A robot's upper arm ends in a fork, and the forearm and a levelling bracket both hinge there on one shaft. 200 a year. Distances are from the fork's middle, the same on both sides, mm.

- Four ball bearings of 8 mm bore must slide on by hand: two 7 wide from 3.5 to 10.5, two 5 wide from 10.5 to 15.5, with a spacer between the inner pair.
- A cap in each fork ear has a sleeve of 8 mm bore from 15.5 to its floor at 24. The caps' sleeves must clamp all the inner rings together.
- Each cap has a 3.4 mm countersunk hole on the axis.
- Up to 1.2 kN from the forearm, shared by the two inner bearings.
- Indoors; the shaft gets no other care.

Clamping is the point here. The shaft is 47 mm long, so each end stops 0.5 mm short of its cap's floor. A countersunk screw through each cap into an M3 thread, 8 mm deep, then pulls the caps toward each other, and their sleeves squeeze the inner rings. A longer shaft would touch the floors first and leave the rings loose.

The diameter is 7.99 mm, so the bearings slide on by hand. The ends have 0.5 mm chamfers to find the four bores in turn.

Each inner bearing carries 600 N, 12.75 mm from the middle of the cap's sleeve: 7.65 N m, or 152 MPa in an 8 mm section. Stainless 303, with a yield near 240 MPa, bears that, turns cleanly and needs no plating that would alter the fit. It is turned and passivated.

The part in CadQuery (millimetres):

```python
"""Elbow shaft. Slides through the four inner rings and stops short of the caps' floors."""

import cadquery as cq

THREAD_PITCH = {2: 0.4, 2.5: 0.45, 3: 0.5, 4: 0.7, 5: 0.8, 6: 1, 8: 1.25, 12: 1}
CORE = {2: 1.6, 2.5: 2.05, 3: 2.5, 4: 3.3, 5: 4.2, 8: 6.8}
ELBOW_PIN = 8
JOURNAL_PLAY = 0.01
FORK_OUT = 24


def tapped(body, face, size, depth):
    """A blind thread; its core hole is three pitches deeper."""
    floor = depth + 3 * THREAD_PITCH[size]
    return body.faces(face).workplane().cboreHole(CORE[size], size, depth, floor)


r, end = (ELBOW_PIN - JOURNAL_PLAY) / 2, FORK_OUT - 0.5
part = cq.Workplane("XY").cylinder(2 * end, r).faces("|Z").edges().chamfer(0.5)
for face in (">Z", "<Z"):
    part = tapped(part, face, 3, 8)

result = part
```
